Two small circuit boards are screwed to opposite sides of a 2 mm wooden vane, and this fixed nut takes the screw on the far board while keeping that board 2 mm off the wood. The board is 1.6 mm thick with a 3 mm plated hole, and the nearest soldered leads come through 5.3 mm from the hole's centre. An M2 screw, 8 mm long, enters from the other side through the first board (1.6 mm), its 2 mm spacer and the vane. The nut must stay on the board when the screw is tightened or taken out, and it bears on bare plywood. Annual need is 4,000, for dry indoor use.

The nut has to join the board without a tool on its far side, so it is soldered on: a tinned steel part, turned from bar with its thread cut in the same set-up.

The body is 2 mm high, which sets the gap. At 4.35 mm diameter it spreads the clamping force over the plywood and stays 3.1 mm from the nearest lead's centre. A pilot of 2.8 mm diameter centres it in the 3 mm hole and leaves a ring for solder. The pilot is 1.4 mm long, so it ends 0.2 mm below the board's far face.

The M2 thread runs through body and pilot, 3.4 mm in all. The screw uses 1.6 + 2 + 2 = 5.6 mm of its length before it reaches the nut, which leaves 2.4 mm in the thread, more than one diameter.

CAD program (FreeCAD, mm):

```python
"""Sensor nut. A spacer soldered under a board, its pilot in the board's hole."""

import FreeCAD as App
import Part
from FreeCAD import Vector

BOARD_GAP = 2  # under the screwed boards
SOLDER_NUT_D = 4.35
SOLDER_NUT_PILOT = 2.8
SOLDER_NUT_PILOT_L = 1.4
bore = 2

nut = Part.makeCylinder(SOLDER_NUT_D / 2, BOARD_GAP, Vector(0, 0, -BOARD_GAP))
nut = nut.fuse(Part.makeCylinder(SOLDER_NUT_PILOT / 2, SOLDER_NUT_PILOT_L))
nut = nut.cut(Part.makeCylinder(bore / 2, BOARD_GAP + SOLDER_NUT_PILOT_L + 2, Vector(0, 0, -BOARD_GAP - 1)))

result = nut.removeSplitter()
Part.show(result)
```
